Carries one charging contact of a robot's dock and gives way as the robot backs on to it.
- Datum: the nose, z = 0, with z into the dock.
- Sleeve: 8.6 x 19.6 mm at its inner end, z = 40.5, narrowing 0.6 degrees a side for 24 mm toward the nose. Its end is the outer stop.
- Travel: 5 mm inward, to a circuit board whose face is at z = 47.5 when the plunger is out.
- Contact: a brass staple 3 mm wide, 13.4 high and 0.3 thick, with 10 mm legs.
- Spring: 4.8 mm outside, 4 mm inside, 17.5 mm long when fitted, standing on the board; 1 N out, 2 N in.
- The robot's flat metal strip arrives turned by 16 degrees about the vertical. Metal must touch first.
- A lead runs from the staple to the board.
- Two per dock: 200,000 a year.

The plunger must slide freely and present the metal ahead of the plastic. It is a hollow ABS moulding, 8.2 x 19.2 mm at its root. It tapers with the sleeve, so the play stays near 0.2 mm a side along the guide.

The strip's angle settles the nose. With the staple lying directly on it, only 0.3 mm proud, the nose's edge would meet the strip first, even rounded to 1 mm. A pad 0.8 mm high lifts the staple, and about 0.7 mm then stays free at the edge. Two slots beside the pad take the legs into the hollow, where the lead joins them.

A 2 mm flange at the root stops against the sleeve. Its back is at z = 42.5, which leaves the 5 mm of travel to the board.

The spring stands on a web inside, 30 mm from the nose, with a 3 mm pilot in its bore. The walls are 1.17 mm all along, because inside and outside taper alike.

CAD program (CadQuery, mm):

```python
"""Dock plunger. z = 0 at its nose, +z into the dock."""

import cadquery as cq

DRAFT = 0.6
WALL = 2
PLUNGER = (8, 19)
PLUNGER_TIP = -45.5
PLUNGER_TRAVEL = 5
PLUNGER_PAD = 0.8
DOCK_BOARD_Y = 2

SLEEVE_END = DOCK_BOARD_Y - PLUNGER_TRAVEL - WALL
DOCK_CONTACT, PLUNGER_L = (3, 13.4, 10, 0.3), SLEEVE_END - PLUNGER_TIP  # wide, high, legs, thick
PLUNGER_SEAT = 30  # from the nose to the spring


def plunger_section(more):
    return (
        cq.Sketch()
        .rect(PLUNGER[0] + 2 * more, PLUNGER[1] + 2 * more)
        .vertices()
        .fillet(2.5 + more)
    )


plunger = (
    cq.Workplane("XY", origin=(0, 0, PLUNGER_L))
    .placeSketch(plunger_section(0.1))
    .extrude(-PLUNGER_L, taper=DRAFT)
    .faces("<Z")
    .edges()
    .fillet(1)
)

flange = (
    cq.Workplane("XY", origin=(0, 0, PLUNGER_L))
    .placeSketch(plunger_section(1.8))
    .extrude(WALL)
)
cavity = (
    cq.Workplane("XY", origin=(0, 0, PLUNGER_L + WALL))
    .placeSketch(plunger_section(-1.05))
    .extrude(2.5 - PLUNGER_L - WALL, taper=DRAFT)
)
contact_slots = (
    cq.Workplane("XY")
    .pushPoints([(0, side * (DOCK_CONTACT[1] / 2 - 0.675)) for side in (1, -1)])
    .rect(DOCK_CONTACT[0] + 0.1, 1.45)
    .extrude(2.5)
)
plunger = plunger.union(flange).cut(cavity).cut(contact_slots)

# holds the contact ahead of the nose's corners, as the robot's strips meet it at 16 degrees
pad = (
    cq.Workplane("XY")
    .rect(DOCK_CONTACT[0] - 0.2, DOCK_CONTACT[1] - 2.8)
    .extrude(-PLUNGER_PAD)
)

# web that seats the spring, and its pilot
web = (
    cq.Workplane("XY", origin=(0, 0, 2.5))
    .rect(6.8, 2)
    .extrude(PLUNGER_SEAT - 2.5, taper=DRAFT)
)
pilot = cq.Workplane("XY", origin=(0, 0, PLUNGER_SEAT)).rect(3.4, 1.4).extrude(3)

result = plunger.union(pad).union(web).union(pilot)
```
